A server's cache battery is changed through a mouth in the 1 mm steel faceplate. This part closes it. Measure x from the mouth's left edge and z from its mid-height.

- Mouth: 60.5 mm wide, 17 mm high, with square corners.
- Latch: a bought quarter-turn knob with a 5.5 mm press-in shank, at x = 42, z = 0. Its cam, 21 x 6 mm, stands upright behind the faceplate when shut and lies level when open. The cam's front is 2 mm behind the surface that the latch sits on.
- It must sit in the right place without being held there, come off without tools, and leave only narrow gaps, against radio noise.
- 4,000 a year.

The latch grips 2 mm: 1 mm is the faceplate, so the cover is 1 mm too. Galvanised steel closes the mouth electrically as well. A turret punch cuts it and holds the latch's 5.5 mm hole to its press fit; a brake folds the ends.

The front is 19 mm high and so laps the faceplate by 1 mm above and below the mouth. That is the face the cam pulls against. The two ends turn 6 mm into the mouth, with 0.2 mm of play at each side and at top and bottom. They locate the cover in both directions while the knob is turned, and keep the side gaps narrow.

With the latch at x = 42 mm, the level cam reaches 52.5 mm, well short of the turned end at 59.3 mm, so it passes out through the mouth. Six 3 mm holes lie in a row to the left of the latch.

The part in CadQuery (millimetres):

```python
"""Battery cover. Lies on the faceplate above and below the mouth; its turned ends go into the mouth and locate it."""

import cadquery as cq

T, BEND_R = 1, 1
FERRULE_D = 5.5
BAY_H = 17
COVER_X = 135
COVER_W = 60.5
COVER_H = 19
COVER_LATCH_X = 177

left, right = 0.2, COVER_W - 0.2

plate = cq.Workplane("XY").box(COVER_W - 5, T, COVER_H).translate((COVER_W / 2, -T / 2, 0))

# Bent sheet
sheet = (
    cq.Workplane("XY", origin=(0, 0, 0.2 - BAY_H / 2))
    .moveTo(left, 6)
    .lineTo(left, BEND_R)
    .tangentArcPoint((left + T + BEND_R, -T), relative=False)
    .lineTo(right - T - BEND_R, -T)
    .tangentArcPoint((right, BEND_R), relative=False)
    .lineTo(right, 6)
    .lineTo(right - T, 6)
    .lineTo(right - T, BEND_R)
    .tangentArcPoint((right - T - BEND_R, 0), relative=False)
    .lineTo(left + T + BEND_R, 0)
    .tangentArcPoint((left + T, BEND_R), relative=False)
    .lineTo(left + T, 6)
    .close()
    .extrude(BAY_H - 0.4)
)

latch_hole = cq.Workplane("XZ").center(COVER_LATCH_X - COVER_X, 0).circle(FERRULE_D / 2).extrude(T)
holes = cq.Workplane("XZ").center(23, -2).rarray(4.2, 1, 6, 1).circle(1.5).extrude(T)

result = plate.union(sheet).cut(latch_hole).cut(holes)
```
